Ground crew use this lever to open a cargo hook by hand, and read from it whether the hook's latch is home. It sits on the end of the latch shaft. Datum: that shaft's axis, with (outward, up) in mm.

- Shaft: 17.96 mm in diameter, with a flat 7 mm from the axis, facing down when locked. A clip can be placed to suit a lever up to 6 mm thick.
- Level means that the latch is home; pointing straight down means open. The latch also springs back to level while the hook hangs open, so the hook is locked only when it is up and the lever is level.
- One fixed screw head, 8.5 mm in diameter at (−8.9, −21), must stop it at both ends of that quarter turn.
- A return spring pulls on a post with an M5 thread, at (12, 12) when locked.
- An inductive sensor, 8 mm across with 2 mm reach, faces it from 1 mm away at (26, 0) when locked.
- A hurried pull is 100 N; releasing under load takes about 1.5 N m.
- Rain and mud; 40 a year.

Everything happens in one plane, so a flat laser-cut plate does the job: 304 stainless, 4.76 mm thick, painted red to be seen. Stainless shortens the sensor's reach, so the 1 mm gap has to be tested.

The arm runs 70 mm from the shaft to the centre of its rounded end, so 1.5 N m takes about 21 N. Its width comes from the stop: at 9.3 mm, its edge touches the screw head exactly when the arm points straight down. That width also covers the 8 mm sensor. A 100 N pull bends it to about 80 MPa at the boss.

A short tail, set at 136° below the arm, meets the other side of the same head when the arm is level. One screw thus limits both ends.

The hole copies the shaft and its flat with 0.1 mm of play, so the two turn together. A small ear carries the spring post's M5 thread, 17 mm from the axis.

The part in build123d (millimetres):

```python
"""Release lever. Pulled down, it opens the hook without power; level, it shows that the latch is home. One screw's head stops its tail and its arm."""

import math
from build123d import *

BEAM_W = 40
CHEEK_T = 6.35
HOOK_PIN_D = 16
LATCH_AT = (76, -109)
LATCH_D = 18
LATCH_HEAD = (22, 10)
STACK_FLOAT = 1  # the lever stands so far off the hook's side plate, for the tolerances of both side plates and of the painted bar between them
LEVER_L, LEVER_T, LEVER_BOSS_R, LEVER_FLAT, LEVER_PLAY, LEVER_TAIL_L, LEVER_POST, LEVER_EYE_R = 70, 4.76, 14, 7, 0.1, 27, (17, 45), 5.5  # post: radius and angle
CHEEK_OUT = BEAM_W / 2 + CHEEK_T
SERVO_HOLES = [(x, y) for x in (-54, 21) for y in (-8.9, 8.9)]  # large servo, 75 x 17.8


def polar(r, angle):
    return r * math.cos(math.radians(angle)), r * math.sin(math.radians(angle))


def pin_sizes(d, grip, groove):
    """A headed pin along -z with an E-clip groove (diameter, width) just past its grip."""
    return dict(d=d, head=round(d) + 6, head_t=3, grip=grip + 0.2, groove=groove, length=grip + 4.5)


HOOK_PIN = pin_sizes(HOOK_PIN_D - 0.03, 2 * CHEEK_OUT + STACK_FLOAT, (12, 1.4))  # DIN 6799 groove 12
SERVO_TAPS = [(LATCH_AT[0] + y, LATCH_AT[1] - x) for x, y in SERVO_HOLES]
LEVER_STOP = SERVO_TAPS[2]  # both of the hook's side plates have the servo's holes; on the lever's side one of them takes the stop screw
LEVER_SEAT = 2 * CHEEK_OUT + STACK_FLOAT
LATCH_PIN = {**pin_sizes(LATCH_D - 0.04, LEVER_SEAT + LEVER_T, HOOK_PIN["groove"]), "head": LATCH_HEAD[0], "head_t": LATCH_HEAD[1]}
STOP_OFF, STOP_HEAD_R = Vector(*LEVER_STOP) - Vector(*LATCH_AT), 4.25
LEVER_W = 2 * (-STOP_OFF.X - STOP_HEAD_R)
TAIL_ANGLE = -90 - 2 * math.degrees(math.atan2(-STOP_OFF.X, -STOP_OFF.Y))

with BuildPart() as lever:
    with BuildSketch():
        Circle(LEVER_BOSS_R)
        for length, angle, width in ((LEVER_L, 0, LEVER_W), (LEVER_TAIL_L, TAIL_ANGLE, LEVER_W), (*LEVER_POST, 2 * LEVER_EYE_R)):
            SlotCenterPoint(polar(length / 2, angle), (0, 0), width)
        with BuildSketch(mode=Mode.SUBTRACT):
            Circle(LATCH_PIN["d"] / 2 + LEVER_PLAY)
            with Locations((0, -LEVER_FLAT - LEVER_PLAY)):
                Rectangle(LATCH_D, LATCH_D, align=(Align.CENTER, Align.MAX), mode=Mode.SUBTRACT)
        with Locations(polar(*LEVER_POST)):
            Circle(2.5, mode=Mode.SUBTRACT)
    extrude(amount=LEVER_T)

result = lever.part
```
